A robot arm stands on a welded steel pedestal: a 300 mm square tube, 779 mm high, between a floor plate and a 12 mm head plate. This part braces the tube to both plates. One stands on the middle of each tube face.

- Datum: the foot of the tube face, on its centreline.
- The floor plate's corner lies 336 mm out from the face. The head plate's corner lies 164 mm out, at a height of 779 mm.
- M12 bolts enter the head plate from below, 62 mm out and 71 mm to each side of the centreline. Their heads (18 mm) and a key need room.
- The pedestal takes an overturning moment of 3,500 N m in work and about 9,000 N m when the arm hits an end stop, in any direction.
- Dry indoor hall.
- 2,400 a year.

The brace must carry the moment across both welded corners and stay clear of the bolts. A flat plate does that, laser cut from S235, which welds readily. It needs no holes or bends.

It is a trapezium over the full 779 mm, so it touches both plates. The foot is 285 mm long, which leaves 51 mm to the floor plate's corner. The head is 155 mm, which leaves 9 mm for the end of the weld.

The head is the weakest end. Suppose two opposite gussets carry the whole 9,000 N m there. Their middles are 2 × (150 + 77.5) = 455 mm apart, so each takes 19.8 kN. Over 155 × 12 mm that is 11 MPa, far below the steel's 235.

The thickness of 12 mm equals the head plate's. It leaves 71 − 6 − 9 = 56 mm beside each bolt head for the key.

CAD program (OpenSCAD, mm):

```openscad
// Gusset, drawn lying flat: x runs out from the tube face, y runs up from the floor plate, and the face's centreline is at z = 6.

$fn = 96;

PEDESTAL_H = 830;
FLOOR_T = 20;
TOP_SEAT = 19;
HEAD_T = 12;
COLUMN_H = PEDESTAL_H - FLOOR_T - HEAD_T - TOP_SEAT;
GUSSET_T = 12;
GUSSET_FOOT = 285;
GUSSET_HEAD = 155;

module gusset_blank() {
    polygon([[0, 0], [GUSSET_FOOT, 0], [GUSSET_HEAD, COLUMN_H], [0, COLUMN_H]]);
}

linear_extrude(height = GUSSET_T)
    gusset_blank();
```
